- One of four feet that hang a 4 kg plastic box on an outdoor wall.
- Datum: the axis of a 4.2 mm screw in the box's flat back. Its head is 8 mm wide and 3.5 mm high.
- Ribs on the back, 18.6 mm apart and 1.5 mm high, flank the foot. They point 25° off the horizontal.
- The box's edge lies 25 mm outboard of the datum, measured horizontally.
- The 6 mm wall screw needs its centre 15 mm beyond that edge, for a socket.
- Worst load on one foot: 50 N downward and 20 N away from the wall.
- Rain, no upkeep; 80,000 a year.

The wall screw must stand 25 + 15 = 40 mm out. Along a line at 25° that is 40 / cos 25° = 44 mm between the two holes.

If the foot were flat, the box screw's head would hit the wall first. A 4 mm step, bent at 45°, puts the wall face 6.5 mm behind the box. The head reaches 2.5 + 3.5 = 6 mm and clears the wall by 0.5 mm.

The strip is 18 mm wide, so it fits between the ribs with 0.3 mm a side and can't turn on its single screw. At the 6.6 mm wall hole, 2.5 mm sheet has a bending modulus of 11.4 x 2.5² / 6 = 11.9 mm³. The outward pull gives 20 x 44 / 11.9 = 74 MPa, well below the 200 MPa or so at which 304 yields.

Stainless needs no paint, and a progressive die suits 80,000 a year. The corners are rounded to 3 mm.

The part in FreeCAD (millimetres):

```python
"""Wall lug. Stepped, so that its screw's head clears the wall"""

import FreeCAD as App
import Part
from FreeCAD import Vector
from math import radians, tan

FOOT_SPAN = 44
FOOT_WIDTH = 18
FOOT_END = 7
FOOT_T = 2.5
FOOT_R = 3
FOOT_STEP = 4
FOOT_BEND = 9
FOOT_ANGLE = 45
SCREW_HOLE, WALL_HOLE = 4.5, 6.6


def round_bends(shape, corners, r):
    """Round the edges that run across the foot from these corners of its section."""
    middles = [c + Vector(0, FOOT_WIDTH / 2, 0) for c in corners]
    edges = [e for e in shape.Edges
             if any((e.CenterOfMass - m).Length < 1e-4 for m in middles)]
    return shape.makeFillet(r, edges)


# The section of a sheet, FOOT_T thick, with its bends still sharp
y = -FOOT_WIDTH / 2
x0, x1 = -FOOT_END, FOOT_SPAN + FOOT_END
bend_0 = FOOT_BEND
bend_1 = FOOT_BEND + FOOT_STEP / tan(radians(FOOT_ANGLE))
miter = FOOT_T / 2 * tan(radians(FOOT_ANGLE / 2))
under = [Vector(bend_0 + miter, y, 0), Vector(bend_1 + miter, y, FOOT_STEP)]
over = [Vector(bend_0 - miter, y, FOOT_T), Vector(bend_1 - miter, y, FOOT_STEP + FOOT_T)]
points = [Vector(x0, y, 0), under[0], under[1], Vector(x1, y, FOOT_STEP),
          Vector(x1, y, FOOT_STEP + FOOT_T), over[1], over[0], Vector(x0, y, FOOT_T)]
section = Part.Face(Part.makePolygon(points + points[:1]))
foot = section.extrude(Vector(0, FOOT_WIDTH, 0))

# Bent at an inner radius of FOOT_T
foot = round_bends(foot, [over[0], under[1]], FOOT_T)
foot = round_bends(foot, [under[0], over[1]], 2 * FOOT_T)

corners = [e for e in foot.Edges
           if min(abs(e.CenterOfMass.x - x0), abs(e.CenterOfMass.x - x1)) < 1e-4
           and abs(abs(e.CenterOfMass.y) - FOOT_WIDTH / 2) < 1e-4]
foot = foot.makeFillet(FOOT_R, corners)

foot = foot.cut(Part.makeCylinder(SCREW_HOLE / 2, FOOT_T))
foot = foot.cut(Part.makeCylinder(WALL_HOLE / 2, FOOT_T, Vector(FOOT_SPAN, 0, FOOT_STEP)))

result = foot
Part.show(result)
```
